Please design the guard that keeps walls, ceilings and flat hands off four toy-drone propellers. All in mm, from the floor (z 0) and the craft's central axis.

Propellers: 53.2 across, centred at radius 41.5 at 0, 90, 180 and 270°; blades between z 24.5 and 28, hubs up to z 30.
Central tube below you: top at z 36.5, 4.0 outside, bore 2.4 narrowing to 2.2, 9.9 deep, mouth opened to 2.6.
Four saddles: radius 77 at the same angles, tops at z 14.1. Screws of 1.4 come up through them to z 18.
Foam ring: inside radius 73.3, z 9.2 to 31, outside radius 82.5. At each saddle it is recessed below to sit on the saddle, and above for a pad whose underside rises from z 26 at the foam's inside to 29.4 at radius 75.3, then falls outward to 28.5; between them is a hole of at least 3.6 for a post. Your part holds it down on the saddles and backs it.

Stay below z 48. Loads are 8 N inward anywhere on the foam and 15 N down at the centre. The whole craft weighs 35 g, so every gram counts. Quantity: 200,000 a year.

One PP moulding does the whole job, gated at hub, forks and hoop and opening along the axis. A hoop of 71 mm inside radius stands 71 − (41.5 + 26.6) = 2.9 mm from the blade tips. Its web is only 0.7 mm thick, so a flange 2.4 mm deep stiffens the top and 24 ribs back the foam.

Four bars leave the hub between the propellers and fork at radius 37 into eight branches. The bars are 2.0 mm deep, the branches 1.4 mm to save mass. Branches end in pairs on pads that hold the foam down, and under each pad a post goes through the foam to its saddle, with a 1.1 mm pilot for the screw.

The 15 N goes straight down a 3.3 mm stem on to the tube; a 2.2 mm pin centres it there. Side stiffness is the weak point: with a flange 2.3 mm wide, which ends at the foam, I estimate that some 20° from a post the hoop brushes a tip from about 6 N, short of the 8 N asked. So the flange is 2.9 mm wide, to radius 73.9, and presses 0.6 mm into the foam. Its bending stiffness goes with the cube of that width, (2.9 / 2.3)³ = 2.0 times; the added width costs 0.6 g. The cage as a whole must be 8 / 6 = 1.33 times as stiff as with the narrow flange, and posts and branches yield too. So the wider flange is enough only if the hoop's own bending makes up at least half of the movement at the tip: 0.5 / 2.0 + 0.5 = 0.75 = 6 / 8. I don't know that share, so push a milled PP cage on the craft with 8 N all round the foam before the mould is cut; if the hoop still brushes a tip, flange or branches must grow further.

CAD program (build123d, mm):

```python
"""Cage."""

import functools
import math
from build123d import *

HEADING = -45
STATION_R = 77.0  # the four posts that tie cage and foam to the saddles
DRAFT = 1.0
SCREW_D = 1.4
PILOT_D = 1.1
FIT = 0.1
SADDLE_Z = 12.1
SADDLE_T = 2.0
SADDLE_TOP = SADDLE_Z + SADDLE_T
TUBE_BORE = 2.4
TUBE_TOP = 36.5
CROWN = [(0, 43.0), (37.2, 39.5), (77.0, 30.5)]  # radius and height of the lattice's top
BAR_W, BAR_H, BRANCH_H, BAR_DRAFT, BAR_BLEND = 2.25, 2.0, 1.4, 0.7, 1.6
FORK_R, BRANCH_END = CROWN[1][0], (75.0, 5.2)
FORK_DENT_R, HUB_DENT_D, HOOP_DENT_D, DENT_H, PIP_D, SMALL_PIP_D = 1.8, 2.8, 1.7, 0.4, 1.2, 0.7
NUB_D, NUB_H, NUB_AT = 1.0, 0.6, 0.65  # ejector pads under the branches
HOOP_RI, HOOP_RO, HOOP_Z, HOOP_TOP, HOOP_WALL = 71.0, 73.9, 21.6, 27.0, 0.7  # flange and ribs press 0.6 into the foam
HOOP_FLANGE, HOOP_RIB_T, HOOP_RIBS = 2.4, 0.8, 24  # the flange keeps the hoop off the blades, and ribs under it back the foam
PAD_RI, PAD_RO, PAD_Z, PAD_LIP_Z, SCOOP_Z = 75.0, 79.3, 29.4, 28.5, 24.0
PAD_HOLE_D, PAD_BROW = 2.0, 0.7
POST_D, POST_PILOT_L = 3.7, 4.6  # through the foam, down to the saddle
STEM_D, STEM_RIB_D, STEM_RIB_T = 3.3, 4.0, 1.6  # its shoulder and four round ribs stand on the central tube
PIN_D, PIN_L = TUBE_BORE - 2 * FIT, 9.3  # below the shoulder, ending 0.6 above the floor of the tube's bore
FOAM_RO = 82.5
FOAM_TOP = 31.0
REAR = Plane.XZ.rotated((0, 0, HEADING + 180))  # the half plane in which round sections are drawn
UP, DOWN = (Align.CENTER, Align.CENTER, Align.MIN), (Align.CENTER, Align.CENTER, Align.MAX)


def lean(height, angle=DRAFT):
    return height * math.tan(math.radians(angle))


def outline(points, plane=Plane.XY):
    """A face through these corners, with the plane's normal."""
    face = Face(Wire.make_polygon([Vector(*p) for p in points]))
    return plane * (face if face.normal_at().Z > 0 else -face)


def both_sides(half):
    """Corners of an outline that is symmetric about x."""
    return [(x, -y) for x, y in half] + half[::-1]


def crown_z(r):
    arc = Edge.make_three_point_arc(*CROWN)
    return arc.arc_center.Y + math.sqrt(arc.radius**2 - (r - arc.arc_center.X) ** 2)


def crown_points(start, end, drop=0.0):
    return [(r, crown_z(r) - drop) for r in (start, (start + end) / 2, end)]


FORK = Vector(FORK_R, 0).rotate(Axis.Z, 45)
BRANCH_WAY = (Vector(*BRANCH_END) - FORK).normalized()


def branch_y(x, across=0.0):
    """Where a branch's middle line, or a line so far beside it, crosses x."""
    return FORK.Y + (x - FORK.X) * BRANCH_WAY.Y / BRANCH_WAY.X + across / BRANCH_WAY.X


def pad_plan(across, z):
    return outline(both_sides([(x, branch_y(x, across)) for x in (HOOP_RI - 2, FOAM_RO + 1)]), Plane.XY.offset(z))


PAD_UNDERSIDE = [(HOOP_RI + 0.6, SCOOP_Z - 1), (PAD_RI + 0.3, PAD_Z), (PAD_RO - 1.5, PAD_Z - 0.3), (PAD_RO - 0.4, PAD_LIP_Z)]


def cage_lattice():
    """Four bars from the hub that fork into eight branches, on the crown."""
    reach = (HOOP_RI + 1 - FORK.X) / BRANCH_WAY.X
    angle = math.degrees(math.atan2(BRANCH_WAY.Y, BRANCH_WAY.X))
    with BuildPart() as lattice:
        with BuildSketch(Plane.XY.offset(CROWN[0][1] + 0.2)) as plan:
            with PolarLocations(0, 4, start_angle=45):
                Rectangle(FORK_R, BAR_W, align=(Align.MIN, Align.CENTER))
            with PolarLocations(FORK_R, 4, start_angle=45):
                for side in (1, -1):
                    Rectangle(reach, BAR_W, rotation=side * (45 - angle), align=(Align.MIN, Align.CENTER))
            fillet([v for v in plan.vertices() if math.hypot(v.X, v.Y) < FORK_R + 2 * BAR_W], BAR_BLEND)
        extrude(amount=HOOP_TOP - CROWN[0][1], taper=BAR_DRAFT)
        with BuildSketch(Plane.XZ):  # the bars are deeper than the branches
            with BuildLine():
                rows = [crown_points(0, STATION_R), crown_points(STATION_R, FORK_R + 1, BRANCH_H), crown_points(FORK_R + 0.6, 0, BAR_H)]
                for row, after in zip(rows, rows[1:] + rows[:1]):
                    ThreePointArc(*row)
                    Line(row[-1], after[0])
            make_face()
        revolve(axis=Axis.Z, mode=Mode.INTERSECT)
    return lattice.part


def cage_station():
    """The block on the hoop at which two branches end, with its pad and post; and the scoop that is taken out of it."""
    with BuildPart() as scoop:
        extrude(-pad_plan(-BAR_W / 2 + 0.1 + lean(10), SCOOP_Z + 10), amount=10, taper=DRAFT)
        foot, edge, brow = Vector(HOOP_RI + 0.1, SCOOP_Z), Vector(PAD_RI, crown_z(PAD_RI) + 0.1), (PAD_RI + PAD_BROW, crown_z(PAD_RI + PAD_BROW) + 0.15)
        slope = (edge - foot).normalized()
        with BuildSketch(REAR):
            with BuildLine():
                Polyline(brow, (brow[0], FOAM_TOP + 4), (HOOP_RI - 3, FOAM_TOP + 4), (HOOP_RI - 3, SCOOP_Z), foot, edge - slope * PAD_BROW * 1.3)
                TangentArc(edge - slope * PAD_BROW * 1.3, brow, tangent=slope)
            make_face()
        revolve(axis=Axis.Z, mode=Mode.INTERSECT)
    with BuildPart() as station:
        with BuildSketch(REAR):
            with BuildLine():
                start, brow, lip = (HOOP_RI - 0.25, crown_z(HOOP_RI - 0.25) + 0.05), (STATION_R + 0.5, CROWN[2][1] - 0.1), (PAD_RO, PAD_LIP_Z + 0.3)
                Polyline(brow, start, (HOOP_RI - 0.1, SCOOP_Z - 1), *PAD_UNDERSIDE, lip)
                TangentArc(brow, lip, tangent=Vector(*brow) - Vector(*start))
            make_face()
        revolve(axis=Axis.Z)
        extrude(pad_plan(BAR_W / 2 + 0.1, SCOOP_Z - 2), amount=12, taper=DRAFT * 0.6, mode=Mode.INTERSECT)
        with Locations((STATION_R, 0, SADDLE_TOP)):
            Cone(POST_D / 2 - 0.15, POST_D / 2, PAD_Z + 0.1 - SADDLE_TOP, align=UP)
        chamfer(station.edges().group_by(Axis.Z)[0], 0.3)
    return station.part, scoop.part


@functools.cache
def make_cage():
    lattice, (station, scoop), top = cage_lattice(), cage_station(), CROWN[0][1]
    flange, draft = HOOP_TOP - HOOP_FLANGE, lean(HOOP_TOP - HOOP_Z, DRAFT * 0.7)
    web = HOOP_RI + draft
    nubs = [FORK + (Vector(*BRANCH_END) - FORK) * NUB_AT]
    nubs += [Vector(nubs[0].X, -nubs[0].Y)]
    with BuildPart() as cage:
        revolve(outline([(HOOP_RI, HOOP_TOP), (web, HOOP_Z), (web + HOOP_WALL, HOOP_Z), (web + HOOP_WALL + draft, flange), (HOOP_RO, flange), (HOOP_RO, HOOP_TOP)], REAR), Axis.Z)
        with BuildSketch(Plane.XY.offset(flange)), PolarLocations(HOOP_RO - 0.02, HOOP_RIBS, start_angle=180 / HOOP_RIBS):
            Rectangle(HOOP_RO - HOOP_RI - 0.5, HOOP_RIB_T, align=(Align.MAX, Align.CENTER))
        extrude(amount=HOOP_Z + 1 - flange, taper=DRAFT * 0.6)
        add(lattice)
        with PolarLocations(0, 4):
            add(station)
            add(scoop, mode=Mode.SUBTRACT)
            with Locations(*[(p.X, p.Y, crown_z(p.length) - BRANCH_H - NUB_H) for p in nubs]):
                Cylinder(NUB_D / 2, BRANCH_H, align=UP)
        # each post is cored from the pad, and has a pilot hole for the saddle's screw
        with Locations((0, 0, SADDLE_TOP)), PolarLocations(STATION_R, 4):
            Cylinder(PILOT_D / 2, POST_PILOT_L, align=UP, mode=Mode.SUBTRACT)
            Cone(SCREW_D / 2, PILOT_D / 2, 0.3, align=UP, mode=Mode.SUBTRACT)
            with Locations((0, 0, POST_PILOT_L)):
                Cone(PAD_HOLE_D / 2 - 0.2, PAD_HOLE_D / 2, PAD_Z + 2 - SADDLE_TOP - POST_PILOT_L, align=UP, mode=Mode.SUBTRACT)
        # stem with four round ribs, on the central tube, and the pin inside it
        with Locations((0, 0, TUBE_TOP)):
            Cone(STEM_D / 2, STEM_D / 2 + 0.1, top - BAR_H / 2 - TUBE_TOP, align=UP)
            Cone(PIN_D / 2 - 0.1, PIN_D / 2, PIN_L, align=DOWN)
        chamfer([e for e in cage.edges().filter_by(GeomType.CIRCLE) if e.radius < PIN_D / 2 and e.arc_center.length < TUBE_TOP - PIN_L + 0.1], 0.3)
        with BuildSketch(Plane.XY.offset(TUBE_TOP)):
            SlotOverall(STEM_RIB_D, STEM_RIB_T)
            SlotOverall(STEM_RIB_D, STEM_RIB_T, rotation=90)
        extrude(amount=top - BAR_H / 2 - TUBE_TOP, taper=-DRAFT * 0.6)
        # gate wells, each with its pip, in hub, forks and hoop
        with Locations((0, 0, top - DENT_H)):
            Cone(HUB_DENT_D / 2 - 0.2, HUB_DENT_D / 2, DENT_H, align=UP, mode=Mode.SUBTRACT)
            Cylinder(PIP_D / 2, DENT_H, align=UP)
        with BuildSketch(Plane.XY.offset(CROWN[1][1] - DENT_H - 0.1)), PolarLocations(FORK_R, 4, start_angle=45):
            RegularPolygon(FORK_DENT_R, 3, rotation=180)
        extrude(amount=1, mode=Mode.SUBTRACT)
        with Locations((0, 0, CROWN[1][1] - DENT_H - 0.1)), PolarLocations(FORK_R, 4, start_angle=45):
            Cone(SMALL_PIP_D / 2, SMALL_PIP_D / 2 - 0.1, DENT_H, align=UP)
        with Locations((0, 0, HOOP_TOP - DENT_H)), PolarLocations((HOOP_RI + HOOP_RO) / 2, 4, start_angle=45):
            Cone(HOOP_DENT_D / 2 - 0.1, HOOP_DENT_D / 2, DENT_H, align=UP, mode=Mode.SUBTRACT)
            Cone(SMALL_PIP_D / 2, SMALL_PIP_D / 2 - 0.1, DENT_H - 0.1, align=UP)
    return cage.part


result = make_cage()
```
